Design the lid that closes the encoder room at the back of a servo motor and comes off for service. The body's rear face is 58 mm across its flats, with a round of 58.4 mm between them; the flats at top and bottom are 34 mm wide, those at the sides 22.6 mm. Its opening is 48.8 mm across and clear for 2 mm in depth, but for wires that loop to 1.3 mm from the face, within 43 mm across the middle. Round the opening, a 1 mm O-ring of 51 mm bore lies in a groove 0.75 mm deep, and four M2.5 threads sit at (±14.3, ±26) from the axis, across and up. It must keep out dust and splashes to IP54. Yearly need: 20,000.

The lid only has to press an O-ring flat and survive handling, so it is a 2.2 mm plate. At this volume A380 is die-cast to size in a two-plate die, with the four 2.9 mm screw holes cast in and no machining. Straight holes and a straight edge would drag in the die, so both have 2° of draft a side: the holes widen from 2.9 mm outside to 3.05 mm at the inner face, and the edge draws in by 0.08 mm toward the outer face.

Its flat inner face squeezes the 1 mm cord to 0.75 mm. The screws stand 29.7 mm from the axis, outside the O-ring, so their holes need no seals.

A ring-shaped lip centres the lid. At 48.4 mm it has 0.2 mm of play all round in the opening, and at 1.5 mm high it stays clear of what lies 2 mm down. Its bore, 44.8 mm at the plate, passes round the wires that come nearer. Its flanks slope, so it leaves the die and finds the opening easily. The outline follows the body, and the outer edge is rounded by 0.5 mm.

The part in CadQuery (millimetres):

```python
"""Rear cover."""

import math
import cadquery as cq

FRAME = 58
RIB = 34  # width of the flats at top and bottom
RIB_DRAFT = 2
RIB_EDGE = 1.5
LEAD_IN = 0.5
COVER_T = 2.2
CAST_DRAFT = 2  # a side, on the plate's edge and the screw holes
BELL_D, BELL_EAR, BELL_EAR_EDGE = 58.4, 22.6, 0.8
SCREW_HOLE = 2.9
COVER_SCREW_X = 14.3
COVER_SCREW_Y = 26
COVER_EDGE, COVER_LIP_D, COVER_LIP_W, COVER_LIP_H = 0.5, 48.4, 1.8, 1.5  # lip


def slope(degrees):
    return math.tan(math.radians(degrees))


def four(x, y):
    return [(x, y), (-x, y), (-x, -y), (x, -y)]


def turned(*corners):
    """Revolves an outline of (diameter, z) corners about z."""
    outline = [(d / 2, z) for d, z in corners]
    return cq.Workplane("XZ").polyline(outline).close().revolve(360, (0, 0, 0), (0, 1, 0))


COVER_SCREWS = four(COVER_SCREW_X, COVER_SCREW_Y)
COVER_LEAN = COVER_T * slope(CAST_DRAFT)  # how far a drafted wall leans over the plate's thickness


def rib_bar(width, edge):
    """Two opposite flats of the body, along y, with drafted flanks and rounded edges."""
    half, foot = FRAME / 2, width / 2 + FRAME / 2 * slope(RIB_DRAFT)
    corners = [(foot, 0), (width / 2, half), (-width / 2, half), (-foot, 0), (-width / 2, -half), (width / 2, -half), (foot, 0)]
    return cq.Sketch().polygon(corners).vertices(">Y or <Y").fillet(edge).reset()


def bell_plate(ear, ear_edge):
    """A plate of the round end bell's outline between its four flats, drafted toward the outer face; ear is the width of the two side flats."""
    plate = turned((0, 0), (BELL_D, 0), (BELL_D - 2 * COVER_LEAN, -COVER_T), (0, -COVER_T))
    plate = plate.intersect(
        cq.Workplane("XY").box(FRAME - 4 * COVER_EDGE, FRAME - 4 * COVER_EDGE, 3 * COVER_T)
    )  # keeps the round within the flats
    for width, edge, turn in ((RIB, RIB_EDGE, 0), (ear, ear_edge, 90)):
        bar = cq.Workplane("XY").placeSketch(rib_bar(width, edge)).extrude(-COVER_T, taper=CAST_DRAFT)
        plate = plate.union(bar.rotate((0, 0, 0), (0, 0, 1), turn))
    return plate


lip_bore = COVER_LIP_D - 2 * COVER_LIP_W  # pilot lip
lip = turned((COVER_LIP_D, 0), (COVER_LIP_D - LEAD_IN, COVER_LIP_H), (lip_bore + LEAD_IN, COVER_LIP_H), (lip_bore, 0))

cover = bell_plate(BELL_EAR, BELL_EAR_EDGE).edges("<Z").fillet(COVER_EDGE).union(lip)

result = (
    cover.copyWorkplane(cq.Workplane("XY"))
    .pushPoints(COVER_SCREWS)
    .circle(SCREW_HOLE / 2 + COVER_LEAN)
    .cutBlind(-COVER_T, taper=CAST_DRAFT)  # wider at the inner face
)
```
